In a milling spindle, disc springs pull the drawbar through this nut. A piston pushes it to release the tool, and sensors read its position. Distances run rearward from the shaft's end, with no tool.
- Discs, 25 mm outside, in the shaft's 25.5 mm bore; the last one's outer edge touches at -11.
- Drawbar: 12.1 mm to -1.5, then M10 x 1. The nut's place on it sets the ejection, within 1.5 mm.
- Union rotor: a 14 mm hexagon, locked against it at 12.5.
- Piston: a ring 22 to 30 mm across, waiting at 13.5.
- Stroke 7 mm forward; a stop at 7.5.
- Three inductive sensors, range 0.8 mm, look inward from radius 27.5 at 4, 9.5 and 12. Each must see one state only.
- Half a million releases at 2.6 kN; 6.28 - 0.85 = 5.4 kN on a stuck holder.
- 24,000 rpm, with fine balancing here.
- 300 a year.

The nut takes half a million blows from the piston, so I turn it from 16MnCr5, which allows a hard skin over a tough core.

A 25.46 mm hub slides in the shaft's bore with 0.04 mm of play, which keeps the nut centred at speed. Its edges are broken by only 0.2 mm, so the last disc's outer edge still lies on the flat face. Inside, a plain 12.2 mm bore leaves room for the setting ahead of the M10 x 1 thread.

Behind the shaft the hub widens into a 5 mm flange that takes the piston. Its front face stands 7.5 mm from the shaft's end and forms the stop. The sensors' target is a rim 54 mm across and only 2 mm wide. Beside it the flange drops to 46 mm, out of their range. Whether each sees one state only needs testing.

Ten M3 holes take balancing screws, clear of the piston.

The part in CadQuery (millimetres):

```python
"""Drawbar nut. Seats the disc springs and is the rear balancing plane; the piston pushes it, the sensors see its rim, and the union's rotor locks it.

The part's z runs rearward from its face on the discs, which lies 11 mm ahead of the shaft's end."""

import cadquery as cq

EDGE = 0.2  # chamfer on turned edges
SLIP = 0.04
M3 = 3
M10_FINE = 10

SHAFT_L = 344
DISCS = 60
DISC_PITCH = 1.8
STACK_Z, STACK_BORE = 225, 25.5
DRAWBAR_D = 12.1
DRAWBAR_PLAY = 0.1
TARGET_D = 54
TARGET_T = 5
TARGET_STEP = 11
TARGET_HUB, TARGET_RIM, TARGET_CIRCLE = 46, 2, 38
STROKE = 7
OVERTRAVEL = 0.5
TARGET_Z = STACK_Z + DISCS * DISC_PITCH
TARGET_END = SHAFT_L + STROKE + OVERTRAVEL + TARGET_T

GUIDE_D = DRAWBAR_D + DRAWBAR_PLAY
TARGET_L = TARGET_END - TARGET_Z

# Turned outside: spigot in the shaft's bore, hub and rim
spigot = (
    cq.Workplane("XY")
    .circle((STACK_BORE - SLIP) / 2)
    .extrude(TARGET_L - TARGET_T)
    .faces("<Z").edges().chamfer(EDGE)
)
hub = (
    cq.Workplane("XY", origin=(0, 0, TARGET_L - TARGET_T))
    .circle(TARGET_HUB / 2)
    .extrude(TARGET_T - TARGET_RIM)
    .faces("<Z").edges().chamfer(EDGE)
)
rim = (
    cq.Workplane("XY", origin=(0, 0, TARGET_L - TARGET_RIM))
    .circle(TARGET_D / 2)
    .extrude(TARGET_RIM)
    .edges("%CIRCLE").chamfer(EDGE)
)
nut = spigot.union(hub).union(rim)

# Drawbar guide and thread, with their edges broken
nut = nut.faces("<Z").workplane().cboreHole(M10_FINE, GUIDE_D, TARGET_STEP)
nut = nut.edges("%CIRCLE").edges(cq.selectors.RadiusNthSelector(0)).chamfer(EDGE)
nut = nut.faces("<Z").edges(cq.selectors.RadiusNthSelector(0)).chamfer(EDGE)

# Spanner holes
nut = (
    nut.faces(">Z").workplane(origin=(0, 0, 0))
    .polarArray(TARGET_CIRCLE / 2, 0, 360, 2)
    .hole(4)
)

# Balancing holes, five on each side between the spanner holes
for first in (30, 210):
    nut = (
        nut.faces(">Z").workplane(origin=(0, 0, 0))
        .polarArray(TARGET_CIRCLE / 2, first, 120, 5)
        .hole(M3)
    )

result = nut
```
